An 11 kg camera head turns endlessly on a fixed upright spindle, and this part, 60 a year, joins the head's flat underside to the bearings; heights count from that underside. Two 40 × 62 × 12 bearings lie from -36 to -24 and from -9 to +3, the upper one also centring the head's base, with a 15 mm spacer between their outer rings, and a 45 × 58 × 7 lip seal belongs below them, above the spindle's fixed flange at -49. The base has four M4 threads on an 85 mm circle, reached only from below, and a 68 × 2 O-ring in its face; a fixed neck leaves a 116 mm opening round the part, and shocks tip the head with 37 N m in damp air.

Tipping is what loads this part. The bearings' middles are 27 mm apart, so 37 N m becomes 37 / 0.027 = 1,370 N on each, and both must sit truly in line. They therefore share one 62 mm bore, cut in a single chucking.

It is turned from 6061-T6 tube. The body is 74 mm across, with 6 mm of wall round the bearings. A shoulder with a 54 mm bore carries the lower outer ring; the head's base closes the stack from above, so no clip is needed. Below the shoulder a 58 mm seat holds the seal, and the part ends 2 mm above the spindle's flange.

The top flange is 96 mm wide and 8 mm thick, and turns with 10 mm of room in the neck. Its four 4.5 mm holes leave the screw heads 2 mm clear of the body. Its flat face closes the O-ring's groove.

The part in FreeCAD (millimetres):

```python
"""Pan hub. Heights are above the floor; the head's underside, from which the brief counts, lies at HEAD_Z."""

import math
import FreeCAD as App
import Part
from FreeCAD import Vector

CLEAR = {3: 3.4, 4: 4.5, 5: 5.5, 6: 6.6, 8: 9}
EDGE = 0.5  # lead-in on turned pieces and milled seats
HEAD_Z = 733
PAN_BEARING, PAN_BEARING_Z, PAN_SEAL = (40, 62, 12), (697, 724), (45, 58, 7)  # 6908
PAN_HUB_D = 74
PAN_HUB_Z = 686
PAN_HUB_FLANGE = (96, 8)
PAN_HUB_PCD = 85
UP = Vector(0, 0, 1)


def at_height(points, z):
    return [Vector(x, y, z) for x, y in points]


def bolt_circle(pcd, count=4, start=45):
    return [(pcd / 2 * math.cos(a), pcd / 2 * math.sin(a)) for k in range(count) for a in [math.radians(start + k * 360 / count)]]


def half_section(outside, inside, edge=EDGE):
    """Half the section of a turned piece, with its outer corners chamfered. Both sides are (diameter, z) with z rising."""
    ring = [Vector(d / 2, 0, z) for d, z in [*outside, *reversed(inside)]]
    points = []
    for a, b, c in zip([ring[-1], *ring], ring, [*ring[1:], ring[0]]):
        come, go = b - a, c - b
        size = min(edge, 0.4 * come.Length, 0.4 * go.Length)
        come.normalize()
        go.normalize()
        is_corner = b.x > 0 and size > 0.15 and go.cross(come).y > 0.99
        points += [b - come * size, b + go * size] if is_corner else [b]
    return Part.Face(Part.makePolygon([*points, points[0]]))


def steps(start, *lengths):
    """A stepped profile from start, through (diameter, end) pairs."""
    points = []
    for d, end in lengths:
        points += [(d, start), (d, end)]
        start = end
    return points


def holes(places, d, depth):
    """Holes that go down from each place."""
    return [Part.makeCylinder(d / 2, depth, place - UP * depth) for place in places]


PAN_HUB_PROFILE = (steps(PAN_HUB_Z, (PAN_HUB_D, HEAD_Z - PAN_HUB_FLANGE[1]), (PAN_HUB_FLANGE[0], HEAD_Z)),
                   steps(PAN_HUB_Z, (PAN_SEAL[1], PAN_HUB_Z + PAN_SEAL[2]), (PAN_BEARING[1] - 8, PAN_BEARING_Z[0]), (PAN_BEARING[1], HEAD_Z)))
PAN_HUB_SCREWS = bolt_circle(PAN_HUB_PCD, 4, 30)  # turned 30 degrees, like the four threads in the head's base

hub = Part.makeSolid(half_section(*PAN_HUB_PROFILE).revolve(Vector(0, 0, 0), UP, 360))
hub = hub.cut(holes(at_height(PAN_HUB_SCREWS, HEAD_Z), CLEAR[4], PAN_HUB_FLANGE[1]))

result = hub
Part.show(result)
```
